Each foot of a waddling toy has a beam that joins a leg, a flat wheel under it and the beam of the other foot. Datum: the middle of the wheel's sole, z up its axis, x outward.
- Wheel: top face at z 5, with a 6.4 mm hub up to z 7. It must rock 2.5 degrees sideways, its inner edge upward, but not fore and aft.
- Axle: 3.75 mm in diameter. One foot has a split pin with 4.3 mm barbs that catch at z 10; the other has an axle that widens to 4.4 mm there, under a 24.8 mm gear at z 11.6.
- Leg: seats at z 11. Its two tenons, 2.8 mm thick, stand at x 18.8, y ±3.4 to ±5.2, with outward hooks at z 6.6.
- The beams meet at x −18.5, z 11, on a plane that leans 5 degrees.
- Load: 1.4 N, and 0.083 N m about the axle.
- 100,000 a year; it comes apart again.

Between wheel and gear there is room for a beam from z 5.7 to 11. It is moulded in ABS, 16 mm wide and hollow from below, with a 1.2 mm top.

The rocking comes from three small pegs underneath. Two skids at y ±7 end at z 5.05, so the wheel tips about the line through them and nowhere else. A stop at x −12 ends 12 × tan 2.5° = 0.52 mm higher and limits it.

One stepped socket takes either axle: 3.95 mm to run in, with a ledge at z 9.85 for the barbs and a 4.9 mm mouth above it.

Both beams are the same piece. Each has a tab on one side of its inner end and a slot on the other, so two of them latch when one is turned round. The tab is 1.2 mm thick and bends 0.4 mm over 7.4 mm, a strain of about 1.3 %. A small window lets a screwdriver free it. On the foot with the gear, the gear covers this window and has to be pulled out first.

CAD program (build123d, mm):

```python
"""Foot beam. Hollow from below. The two beams are alike and latch into each other. The wheel under it rocks sideways on two skids, but not
fore and aft; under load it turns flatter as far as its stop, which halves the lean that the head's swing has to lift the figure from."""

import math
from functools import cache
from build123d import *

DRAFT, DEEP_DRAFT, SHUT_DRAFT = 1, 0.55, 2.3  # small pieces, deep walls, steel that shuts on steel
WALL = 1.4
RIB = 1.2
PLAY, FLOAT, END_PLAY, LEAD = 0.1, 0.05, 0.15, 0.3  # side play, play of what locates, room behind a barb, lead-in
BARB_L = 1
SOCKET_D, SOCKET_MOUTH = 3.9, 4.9
HUB_D = 6.4
SNAP = 0.35
TENON_Y = (3.4, 5.2)
TENON_T = 2.8
TENON_CATCH = 6.7
FOOT_X, FOOT_Z, FOOT_TILT = 19.4, -55.2, 5
WHEEL_H = 5
WHEEL_HUB_Z = 7
WHEEL_ROCK, SKID_Y, ROCK_STOP_X = 2.5, 7, -12  # each wheel rocks sideways on two skids, as far as its stop
BEAM_W, BEAM_Z, BEAM_END, BEAM_NOTCH_Z, TOE_X, TOE_PITCH, TOES = 16, (5.7, 11), 21.3, 7.8, 10.8, 2.7, 3
TENON_X = 18.8
BEAM_POCKET_X = 11
BEAM_TAB_Y, BEAM_TAB_H, BEAM_TAB_L, BEAM_CATCH = (3.6, 4.8), 2.4, 9.6, 7.4


def sin(degrees):
    return math.sin(math.radians(degrees))


def cos(degrees):
    return math.cos(math.radians(degrees))


def tan(degrees):
    return math.tan(math.radians(degrees))


CUT = Mode.SUBTRACT


def polygon(points):
    return Face(Wire.make_polygon(points))


class Pad(BasePartObject):
    """A sketch extruded from z0 to z1. Its walls lean in by draft on the way."""

    def __init__(self, sketch, z0, z1, draft=0, mode=Mode.ADD):
        solids = [Solid.extrude(face.moved(Pos(0, 0, z0)), (0, 0, z1 - z0)) for face in sketch.faces()]
        if draft:
            neutral = Plane((0, 0, z0), z_dir=(0, 0, z1 - z0))
            solids = [s.draft([f for f in s.faces() if abs(f.normal_at().Z) < 0.5], neutral, draft) for s in solids]
        super().__init__(Part(solids), mode=mode)


class Block(BasePartObject):
    """A box that has its size at z0. Its sides -x, +x, -y, +y lean in toward z1, by one draft or by four."""

    def __init__(self, x0, x1, y0, y1, z0, z1, draft=0, mode=Mode.ADD):
        a, b, c, d = (abs(z1 - z0) * tan(angle) for angle in (draft if isinstance(draft, tuple) else [draft] * 4))
        (x0, x1), (y0, y1) = sorted((x0, x1)), sorted((y0, y1))
        near = [(x0, y0, z0), (x1, y0, z0), (x1, y1, z0), (x0, y1, z0)]
        far = [(x0 + a, y0 + c, z1), (x1 - b, y0 + c, z1), (x1 - b, y1 - d, z1), (x0 + a, y1 - d, z1)]
        sides = [[near[k - 1], near[k], far[k], far[k - 1]] for k in range(4)]
        super().__init__(Part([Solid(Shell([polygon(p) for p in (near, far, *sides)]))]), mode=mode)


class Turned(BasePartObject):
    """A profile of (radius, z) revolved about z."""

    def __init__(self, profile, mode=Mode.ADD):
        super().__init__(Part([Solid.revolve(polygon([(r, 0, z) for r, z in profile]), 360, Axis.Z)]), mode=mode)


class Rod(Turned):
    """A boss, peg or hole of diameter d at z0, drafted toward z1. mouth flares it at z0, tip chamfers it at z1."""

    def __init__(self, d, z0, z1, draft=0, mouth=0, tip=0, mode=Mode.ADD):
        way, r0, r1 = math.copysign(1, z1 - z0), d / 2, d / 2 - abs(z1 - z0) * tan(draft)
        start = [(r0 + mouth, z0), (r0, z0 + way * mouth)] if mouth else [(r0, z0)]
        end = [(r1, z1 - way * tip), (r1 - tip, z1)] if tip else [(r1, z1)]
        super().__init__([(0, z0), *start, *end, (0, z1)], mode=mode)


def socket(z_in, z_ledge, z_out):
    """The stepped hole for a split pin that enters at z_in."""
    Rod(SOCKET_D + FLOAT, z_in, z_ledge, DEEP_DRAFT, mouth=LEAD, mode=CUT)
    Rod(SOCKET_MOUTH, z_ledge, z_out, -DRAFT, mode=CUT)


FOOT = Pos(FOOT_X, 0, FOOT_Z) * Rot(0, -FOOT_TILT, 0)  # the left foot, from the toy's upright middle axis
MIDDLE = FOOT.inverse()  # the body's upright axes, seen from the left foot
OTHER_FOOT = MIDDLE * Rot(0, 0, 180) * FOOT
BEAM_JOINT = (BEAM_Z[1] * sin(FOOT_TILT) - FOOT_X) / cos(FOOT_TILT)  # where the beams meet, at their top
BEAM_LEDGE = BEAM_Z[1] - BARB_L - END_PLAY
BEAM_SLOT = (BEAM_TAB_Y[0] - PLAY, BEAM_TAB_Y[1] + SNAP + 2 * PLAY)


@cache
def beam_notches():
    """In the beam's inner end: the way in for the other beam's tab, and the relief under its own."""
    (low, top), (near, far) = BEAM_Z, BEAM_SLOT
    with BuildPart() as notches:
        Block(BEAM_JOINT - 1.5, BEAM_JOINT + 2, near, far, top - RIB, low, -SHUT_DRAFT)
        Block(BEAM_JOINT - BEAM_TAB_L - 1, BEAM_JOINT - 0.1, -far, -near, top - 2, low, -SHUT_DRAFT)
    return notches.part


@cache
def beam_tab():
    """As it lies in the other beam: level, under that one's top. It springs sideways, and its barb hooks behind a rib."""
    inner, outer = BEAM_TAB_Y
    barb = outer + PLAY + SNAP
    with BuildPart() as tab:
        outline = [(-1, inner), (BEAM_TAB_L, inner), (BEAM_TAB_L, outer - LEAD), (BEAM_CATCH + LEAD, barb), (BEAM_CATCH, barb),
                   (BEAM_CATCH, outer), (-1, outer)]
        with Locations(Pos(BEAM_JOINT, 0, BEAM_Z[1]) * Rot(0, FOOT_TILT, 0)):
            Pad(polygon(outline), -RIB - PLAY, -RIB - PLAY - BEAM_TAB_H)
    return tab.part


def way(place, x=0, y=0, z=1):
    return [round(v, 5) for v in (place * Pos(x, y, z)).position - place.position]


(low, top), half = BEAM_Z, BEAM_W / 2
start, catch = BEAM_JOINT - (top - low) * tan(FOOT_TILT), BEAM_JOINT + BEAM_CATCH - END_PLAY
pocket, skid, bearing = TENON_Y[0] - SNAP - 2 * PLAY, WHEEL_H + FLOAT, WHEEL_HUB_Z + 2 * PLAY
with BuildPart() as beam:
    Block(start, BEAM_END, -half, half, low, top, (FOOT_TILT, DRAFT, DRAFT, DRAFT))
    fillet([e for e in beam.edges() if abs(e.tangent_at().Z) > 0.9], 0.7)
    fillet(beam.edges().group_by(Axis.Z)[-1], LEAD)
    with BuildPart(mode=CUT):
        Block(BEAM_JOINT + RIB, TENON_X - TENON_T / 2 - WALL, 1.7 - half, half - 1.7, low, top - RIB, DRAFT)
        Rod(HUB_D, bearing, top, -DRAFT, mode=CUT)
        Block(BEAM_POCKET_X - RIB, BEAM_END, -pocket - RIB, pocket + RIB, low, top, -DRAFT, mode=CUT)
        Block(catch - 2, catch, BEAM_TAB_Y[1] + FLOAT, half, top, low, (DRAFT, FOOT_TILT, DRAFT, 0), mode=CUT)
    with Locations((0, SKID_Y), (0, -SKID_Y)):
        Rod(RIB, low, skid)
    with Locations((ROCK_STOP_X, 0)):
        Rod(2 * RIB, top - RIB, skid - ROCK_STOP_X * tan(WHEEL_ROCK), DRAFT, tip=0.6)
    socket(bearing, BEAM_LEDGE, top)
    Block(TENON_X - TENON_T / 2, BEAM_END + 1, -TENON_Y[1] - FLOAT, TENON_Y[1] + FLOAT, BEAM_NOTCH_Z, top, -DRAFT, mode=CUT)
    Block(BEAM_POCKET_X, TENON_X, -pocket, pocket, BEAM_NOTCH_Z, top, -DRAFT, mode=CUT)
    for side in (1, -1):
        for y, z in ((FLOAT, BEAM_NOTCH_Z), (2 * SNAP, TENON_CATCH)):  # mortise, and room for the tenon's barb
            Block(TENON_X - TENON_T / 2, TENON_X + TENON_T / 2, side * (TENON_Y[0] - SNAP - PLAY), side * (TENON_Y[1] + y), low, z, mode=CUT)
        for k in range(TOES):
            x = TOE_X + k * TOE_PITCH
            Block(x - 0.75, x + 0.75, side * (half - 0.8), side * (half + 1), top - 3, top, -DRAFT, mode=CUT)
    add(beam_notches(), mode=CUT)
    Block(catch + LEAD, catch + 3, *BEAM_SLOT, top - RIB - PLAY, top, mode=CUT)  # a screwdriver frees the barb through here
    Block(BEAM_JOINT + 2, BEAM_JOINT + 4, -BEAM_SLOT[1], -BEAM_SLOT[0], top - RIB - PLAY, top, mode=CUT)
    with Locations(OTHER_FOOT):
        add(beam_tab())

result = beam.part
```
